- Backs the thin plastic skins of a drone's starboard wing panel, 1.25 m long, and ties them to its frame.
- Datum: quarter-chord line at the root; distances outboard, aft and up.
- Section: 14% thick; chord 330 mm at the root, 226 mm at the tip. Skins are 0.7 mm thick. A plastic strip of the same thickness laps both inside the leading edge, 14 mm deep.
- Frame, already bonded: twelve plywood ribs; a main spar tube 3.5 mm up, 30 mm across to 660 mm out and 26 mm beyond; a 10 mm tube 90 mm aft.
- Also in the frame: two wooden blocks for the wing bolts, 26 mm wide and 14 mm high, from the root to 95 mm out, centred 47 mm ahead of the datum and 140 mm aft. Their tops are 13 mm up at the root; they lie level, while the panel rises at 1.5 degrees. An upright 14 mm metal sleeve passes through each, 65 mm out, with a 20 mm collar on the block.
- From 660 mm outward a wooden strip closes the rear, 12 mm ahead of the aileron's hinge line. Four 4 mm hinge pins reach through it, 17 mm from that line.
- A servo with its mountings lies between ribs at 793 and 872 mm, 17 to 83 mm aft, with its top 11 mm up; it goes in from below.
- Servo leads run from there to the root, 66 mm aft.
- Load: at 6 g the upper skin is compressed to about 12 MPa.
- Mass matters greatly; trapped air and water must get out. 200 a year.

Foam cut from block would need slots for twelve ribs and two tubes, and glue in each. I let a weighed charge of rigid polyurethane, 150 kg/m³, rise round the frame in a shut mould. It grips the spars and needs no fitting.

Filled solid, the panel would take over 1 kg of foam. The upper skin, which can wrinkle, gets a 4 mm liner. Below that, channels up to about 30 mm wide run along the span. The webs between them, mostly 5 mm thick, hold the lower skin. I estimate about 0.5 kg, to be weighed.

The channels open downward with 1 degree of draft, so the mould's cores pull straight out. Cores also bear on the main spar from below and hold it in place. In three shallow bays, one from 553 to 657 mm and two from 1003 mm to the tip, the mould bears on it from above too, and 24 mm of the upper skin there gets no liner. Bare, that strip buckles at about 3.6 × 2000 MPa × (0.7/24)² = 6 MPa; bending falls roughly with the square of the span left outboard, so at 553 mm I estimate 12 MPa × (0.7/1.25)² = 4 MPa at 6 g, and less further out. Edges stay solid for 16 mm, which leaves material for the drilled hinge holes.

The servo's pocket reaches 14 mm up, 3 mm above its case. The leads use the third channel. A 6 mm gap along each bay's outer rib joins the channels, so they breathe and drain. The three pockets over the main spar, where the mould bears on it from above, don't: spar, foam, ribs and skin shut them in, so as drawn the part misses that need. At the outer rib of those bays the mould's upper half must reach down past both sides of the spar, 6 mm wide, and open each pocket to the gap.

The model, in build123d:

```python
"""Starboard wing foam. Drawn for port and mirrored at the end, so outboard is -x; y is aft and z up."""

import math
from functools import cache
from build123d import *

PORT, STARBOARD = SIDES = (1, -1)
GLUE = 0.1
PLY_3 = 3
PLY_6 = 6
DECK_Z = 50  # the fuselage's deck under the wing; this, the wing bolts and their blocks are given in aircraft axes
WING_Y, WING_Z, DIHEDRAL = 460, 70, 1.5
ROOT_CHORD, TAPER, THICKNESS, CAMBER, TRAILING_EDGE = 330, 1 / 12, 0.14, 0.02, 0.8
ROOT_X, PANEL_X = 1, 1248
SKIN = 0.7
CUFF_DEPTH = 14
LEAD_SWEEP = math.degrees(math.atan(TAPER / 4))
RIB_XS = (ROOT_X, 90, 205, 320, 435, 550, 657, 790, 872, 1000, 1122, PANEL_X - PLY_3)  # inboard faces
SPAR_Z = 3.5
ROOT_SPAR_D = 30
OUTER_SPAR_D = 26
REAR_SPAR_D = 10
REAR_SPAR_Y = 90
LINER, CHANNEL_W, CHANNEL_YS = 4, 28, (-47, 19, 52, 100, 133, 166)  # the wing's foam over its channels; their width and front sides
CHANNEL_R, CHANNEL_DRAFT, CHANNEL_MARGIN, CROSS_VENT = 3, 1, 16, 6
SERVO_BAY, SERVO_POCKET_YS, SERVO_POCKET_Z = 7, (16.8, 83.2), 14
SPAR_LAND, SPAR_LAND_BAYS = 24, (5, 9, 10)  # the mould closes on the spar from below, and in these shallow bays from above too
WING_BOLT_X, WING_BOLT_YS = 65, (413, 600)
BLOCK_SIZE, BLOCK_XS, BLOCK_TOP_Z = (26, 14), (2, 95), 83  # level, and mortised through two ribs
SLEEVE_D = 14
COLLAR_D = 20
COLLAR_T = 3
AILERON_X0 = RIB_XS[6] + PLY_3
AILERON_CHORD = 56
AILERON_Z = 3.25
AILERON_SWEEP, AILERON_DROOP = math.degrees(math.atan(0.75 * TAPER)), 3.5
AILERON_SPAN = (PANEL_X - AILERON_X0) / math.cos(math.radians(AILERON_SWEEP))
AILERON_HINGES = (-255, -70, 85, 255)
FALSE_SPAR = 10
HINGE_GAP = 2
HINGE_D = 4
HINGE_L = 17


def sin(angle):
    return math.sin(math.radians(angle))


def cos(angle):
    return math.cos(math.radians(angle))


def aim(point, z_dir, x_dir=None):
    """A place with its z along z_dir, and its x as near to x_dir as it can be."""
    z_dir = Vector(z_dir).normalized()
    if x_dir is not None:
        x_dir = Vector(x_dir) - z_dir * z_dir.dot(Vector(x_dir))
    return Location(Plane(origin=point, x_dir=x_dir, z_dir=z_dir))


def slab(x0, x1, y0, y1, z0, z1):
    return Solid.make_box(x1 - x0, y1 - y0, z1 - z0, Plane((x0, y0, z0)))


def bar(start, end, d):
    way = Vector(end) - Vector(start)
    return Solid.make_cylinder(d / 2, way.length, Plane(start, z_dir=way))


def drilled(mouth, way, d, depth):
    """What a drill takes out, down to its point."""
    point = 0.3 * d
    cone = Solid.make_cone(d / 2, 0, point, Plane(Vector(mouth) + Vector(way) * (depth - point), z_dir=way))
    return bar(Vector(mouth) - Vector(way), Vector(mouth) + Vector(way) * (depth - point), d).fuse(cone)


def curve(points):
    return Edge.make_spline(points, parameters=[float(k) for k in range(len(points))])


def chord(x):
    return ROOT_CHORD - TAPER * x


def hinge_y(x):
    return 0.75 * chord(x) - AILERON_CHORD


PANEL = {s: Pos(0, WING_Y, WING_Z) * Rot(0, -s * DIHEDRAL, 0) for s in SIDES}
CUFF = {s: aim((0, -ROOT_CHORD / 4, 0), (s * sin(LEAD_SWEEP), -cos(LEAD_SWEEP), 0), (1, 0, 0)) for s in SIDES}  # in its panel, z ahead
AILERON_MID = (AILERON_X0 + PANEL_X) / 2
AILERON_IN_PANEL = {s: Pos(s * AILERON_MID, hinge_y(AILERON_MID), AILERON_Z) * Rot(0, 0, -s * AILERON_SWEEP)
                    * Rot(-AILERON_DROOP, 0, 0) * Rot(0, 90 - s * 90, 0) for s in SIDES}


def foil_height(x, u, side):
    """Of the upper (1) or lower (-1) surface, at the share u of the chord; NACA four-digit thickness."""
    half = 5 * THICKNESS * (0.2969 * u ** 0.5 - 0.126 * u - 0.3516 * u ** 2 + 0.2843 * u ** 3 - 0.1036 * u ** 4)
    return chord(x) * (4 * CAMBER * u * (1 - u) + math.copysign(half, side))


def foil(x, inset=0, upto=1.0, front=0, rear=0, slim=1.0):
    """The wing's section at x, inset from the skin and cut off at a share of its chord."""
    length = chord(x) - front - rear

    def point(v):
        u = upto * ((1 - cos(180 * v)) / 4 + v * v / 2)
        high = slim * foil_height(x, u, v) + math.copysign(TRAILING_EDGE * u, v)
        return Vector(x, front - chord(x) / 4 + length * u, high)

    points = []
    for k in range(-14, 15):
        along = (point(min(k / 14 + 0.001, 1)) - point(max(k / 14 - 0.001, -1))).normalized()
        points.append(point(k / 14) + Vector(0, along.Z, -along.Y) * inset)
    return Wire([curve(points), Edge.make_line(points[-1], points[0])])


@cache
def panel(inset=0, past=0, upto=1.0):
    return Solid.make_loft([foil(ROOT_X - past + (PANEL_X - ROOT_X + 2 * past) * k / 3, inset, upto) for k in range(4)])


def rib_thickness(k):
    return PLY_3 if k > 1 else PLY_6


def liner_z(x, y):
    """The underside of the foam that lines the upper skin."""
    return foil_height(x, y / chord(x) + 0.25, 1) - SKIN - GLUE - LINER


def rib_notches(k):
    """The foam's liner runs through them from bay to bay: behind the spar, and beyond the bolt block ahead of it too."""
    floors = [[(y, liner_z(RIB_XS[k], y)) for y in (front + CHANNEL_W / 4, front + 3 * CHANNEL_W / 4)] for front in CHANNEL_YS[0 if k > 1 else 1:2]]
    return [Face(Wire.make_polygon([*floor, *[(y, 40) for y, _ in reversed(floor)]])) for floor in floors]


def aileron_room():
    """Behind the foam, from the false spar's front face on."""
    room = AILERON_IN_PANEL[PORT] * slab(-AILERON_SPAN, AILERON_SPAN, -HINGE_GAP - FALSE_SPAR - GLUE, 200, -80, 80)
    return (room & slab(AILERON_X0, PANEL_X + 50, 0, ROOT_CHORD, -60, 60)).solid()


def bay_xs(k):
    return RIB_XS[k] + rib_thickness(k), RIB_XS[k + 1]


def channel_ys(k):
    """Front and back of each channel in bay k. The foam stays solid at the edges, at the hinges and round the bolt blocks."""
    x = RIB_XS[k + 1]
    outboard, first = x > AILERON_X0, CHANNEL_MARGIN - chord(x) / 4
    last = hinge_y(x) - HINGE_GAP - FALSE_SPAR - CHANNEL_MARGIN if outboard else 0.6 * chord(x)
    spans = [[max(y, first), min(y + CHANNEL_W, last)] for y in CHANNEL_YS]
    spans[0][1], spans[1][0] = (s * ((OUTER_SPAR_D if outboard else ROOT_SPAR_D) / 2 + LINER) for s in (-1, 1))
    for y in WING_BOLT_YS * (k == 0):
        ahead, behind = (y - WING_Y + s * (BLOCK_SIZE[0] / 2 + LINER) for s in (-1, 1))
        spans = [(front, min(back, ahead)) if front + back < ahead + behind else (max(front, behind), back) for front, back in spans]
    return [(front, back) for front, back in spans if back - front > CHANNEL_W / 3]


def channel(k, ys, top=liner_z):
    """Open below, from rib to rib; its sides have draft."""
    with BuildPart() as room:
        for x in bay_xs(k):
            with BuildSketch(Plane.YZ.offset(x)) as section:
                corners = [(ys[0], 1, top(x, ys[0])), (ys[0], 1, -30), (ys[1], -1, -30), (ys[1], -1, top(x, ys[1]))]
                Polygon(*[(y + inward * z * sin(CHANNEL_DRAFT), z) for y, inward, z in corners], align=None)
                fillet(section.vertices().filter_by(lambda v: v.Y > -30), CHANNEL_R)
        loft(ruled=True)
    return room.part


def spar_room():
    """With the bolt blocks and their sleeves."""
    to_panel, (wide, high) = PANEL[PORT].inverse(), BLOCK_SIZE
    room = [bar((0, 0, SPAR_Z), (AILERON_X0, 0, SPAR_Z), ROOT_SPAR_D), bar((AILERON_X0, 0, SPAR_Z), (PANEL_X + 1, 0, SPAR_Z), OUTER_SPAR_D),
            bar((0, REAR_SPAR_Y, SPAR_Z + 1), (PANEL_X + 1, REAR_SPAR_Y, SPAR_Z + 1), REAR_SPAR_D)]
    for y in WING_BOLT_YS:
        room += [to_panel * slab(0, BLOCK_XS[1], y - wide / 2, y + wide / 2, BLOCK_TOP_Z - high, BLOCK_TOP_Z),
                 to_panel * bar((WING_BOLT_X, y, DECK_Z), (WING_BOLT_X, y, 110), SLEEVE_D),
                 to_panel * bar((WING_BOLT_X, y, BLOCK_TOP_Z), (WING_BOLT_X, y, BLOCK_TOP_Z + COLLAR_T), COLLAR_D)]
    return room


@cache
def wing_core():
    """The shape of foam and frame together, drawn for port; it is set back under the skins and the cuff."""
    hollows = [aileron_room(), channel(SERVO_BAY, SERVO_POCKET_YS, lambda x, y: SERVO_POCKET_Z)]
    for k in range(len(RIB_XS) - 1):
        (inner, outer), spans = bay_xs(k), channel_ys(k)
        hollows += [channel(k, ys) for ys in spans if k != SERVO_BAY or not SERVO_POCKET_YS[0] < ys[0] < SERVO_POCKET_YS[1]]
        vent = slab(outer - CROSS_VENT, outer, sum(spans[0]) / 2, sum(spans[-1]) / 2, -50, SPAR_Z)  # the channels breathe and drain along the outer rib
        land = slab(inner, outer, -SPAR_LAND / 2, SPAR_LAND / 2, -50, 50 if k in SPAR_LAND_BAYS else SPAR_Z)
        hollows += vent.fuse(land).cut(*spar_room()).solids()
    with BuildPart() as core:
        add(panel(SKIN + GLUE, 0, 0.95))
        add((CUFF[PORT] * slab(-10, PANEL_X + 10, -30, 30, -CUFF_DEPTH - 0.5, 5)).cut(panel(2 * (SKIN + GLUE), 20, 0.5)), mode=Mode.SUBTRACT)
        add(hollows, mode=Mode.SUBTRACT)
    return core.part


def wing_frame_room():
    """What spars, bolt blocks, sleeves and ribs take of the core, drawn for port."""
    room = [*spar_room(), *(slab(*xs, -ROOT_CHORD, ROOT_CHORD, -50, 50) for xs in ((0, ROOT_X + PLY_6), (RIB_XS[-1], PANEL_X + 1)))]
    for k in range(1, 11):
        rib = extrude(Face.make_rect(2 * ROOT_CHORD, 70) - rib_notches(k), rib_thickness(k), dir=(0, 0, 1), mode=Mode.PRIVATE)
        room.append(Plane.YZ.offset(RIB_XS[k]).location * rib)
    return room


def hinge_holes(xs, way=1):
    return [drilled((x, 0, 0), (0, way, 0), HINGE_D + GLUE, HINGE_L + 3) for x in xs]


side = STARBOARD

core, frame = wing_core(), wing_frame_room()
with BuildPart() as foam:
    add(core)
    add([*frame, *(AILERON_IN_PANEL[PORT] * hole for hole in hinge_holes(AILERON_HINGES, -1))], mode=Mode.SUBTRACT)
    if side == STARBOARD:
        mirror(about=Plane.YZ, mode=Mode.REPLACE)

result = foam.part
```
